At the far end of a belt-driven axis, the belt turns back round a free-running pulley. Design that pulley. All positions are from the middle of the belt's width.
- Belt: AT5, 16 mm wide, teeth 1.2 mm high; its two runs lie 25.5 mm apart between pitch lines.
- Bearings: two, bore 10 mm, 9 wide, inner faces at ±9.5 mm.
- Between teeth and bearing on each side: a loose guide washer, bore 10.6, 0.5 thick, then a 0.5 mm shim.
- It goes in through the bearings' 30 mm housing bore.
- Load: at most 520 N in each run, 1,040 N together, at 1,500 rpm.
- Dry, dusty indoor air.
- 2,000 a year.

Runs 25.5 mm apart mean a pitch circumference of 80 mm, so sixteen teeth. The tips measure 24.2 mm and pass the housing's bore easily.

Teeth and journals are one piece of C45, turned, hobbed and then ground between the centre holes in both ends, so no joint can slip or run out. The journals are 10.01 mm for a tight fit in the inner rings, and end 0.5 mm beyond the bearings. Each bearing takes 520 N. At the shoulder, 5.5 mm from the bearing's middle, that gives 520 x 5.5 / 98 = 29 MPa.

The toothed face is 17 mm wide for the 16 mm belt. Its grooves are 1.1 deep, so the belt's teeth seat on the floors and its lands run 0.1 clear. A ground corner of R0.4 eases the shoulder; a centred washer rides up on it by only about 0.01 mm. Blackening slows rust.

The part in CadQuery (millimetres):

```python
"""Idler pulley."""

import math
import cadquery as cq

PITCH = 5
TEETH = 16
BELT_LAND = 0.51
TOOTH_H = 1.2
TOOTH_ANGLE = 25
LEAD = PITCH * TEETH
PITCH_R = LEAD / (2 * math.pi)
GROOVE_R = PITCH_R - BELT_LAND - TOOTH_H  # the belt's teeth seat on the grooves' floors, and its lands run 0.1 clear
GROOVE_W, GROOVE_DEEP, GROOVE_EDGE = 2.6, 1.1, 0.4  # AT5 groove of little backlash: floor, depth, and the radius at root and tip
PULLEY_D, PULLEY_FACE = 2 * (GROOVE_R + GROOVE_DEEP), 17
WASHER_T = 0.5
SHIM_T = 0.5
SHOULDER_R = 0.4  # the ground corner between journal and shoulder lies in the guide washer's hole
BEARING_BORE = 10
BEARING_W = 9
BEARING_Z = PULLEY_FACE / 2 + WASHER_T + SHIM_T  # a bearing's inner face
CLIP_Z = BEARING_Z + BEARING_W
JOURNAL_D = BEARING_BORE + 0.01  # m5 in the bearings
JOURNAL_END = CLIP_Z + 0.5
SHAFT_CHAMFER = 0.5
CENTRE_D = 2.5


def pulley():
    """Sixteen AT5 grooves, the first on the x axis."""
    floor, top = math.sqrt(GROOVE_R**2 - GROOVE_W**2 / 4), PULLEY_D / 2 + 1
    mouth = GROOVE_W / 2 + (top - floor) * math.tan(math.radians(TOOTH_ANGLE))
    groove = (
        cq.Workplane("XY")
        .moveTo(floor, -GROOVE_W / 2)
        .lineTo(top, -mouth)
        .lineTo(top, mouth)
        .lineTo(floor, GROOVE_W / 2)
        .threePointArc((GROOVE_R, 0), (floor, -GROOVE_W / 2))
        .close()
        .extrude(PULLEY_FACE, both=True)
        .val()
    )
    grooves = cq.Workplane("XY").polarArray(0, 0, 360, TEETH).eachpoint(lambda loc: groove.moved(loc))
    return (
        cq.Workplane("XY")
        .circle(PULLEY_D / 2)
        .extrude(PULLEY_FACE / 2, both=True)
        .cut(grooves)
        .edges("|Z")
        .fillet(GROOVE_EDGE)
    )


shaft = (
    cq.Workplane("XY")
    .circle(JOURNAL_D / 2)
    .extrude(JOURNAL_END, both=True)
    .faces("<Z or >Z")
    .edges()
    .chamfer(SHAFT_CHAMFER)
)

part = (
    shaft.union(pulley())
    .edges("%CIRCLE")
    .filter(lambda e: abs(e.radius() - JOURNAL_D / 2) < 1e-4 and abs(e.Center().z) < BEARING_Z)
    .fillet(SHOULDER_R)
)

centre = (
    cq.Workplane("XZ")
    .polyline([
        (0, JOURNAL_END),
        (CENTRE_D / 2, JOURNAL_END),
        (0, JOURNAL_END - CENTRE_D / 2 / math.tan(math.radians(30))),
    ])
    .close()
    .revolve(360, (0, 0), (0, 1))
)

result = part.cut(centre).cut(centre.mirror("XY"))
```
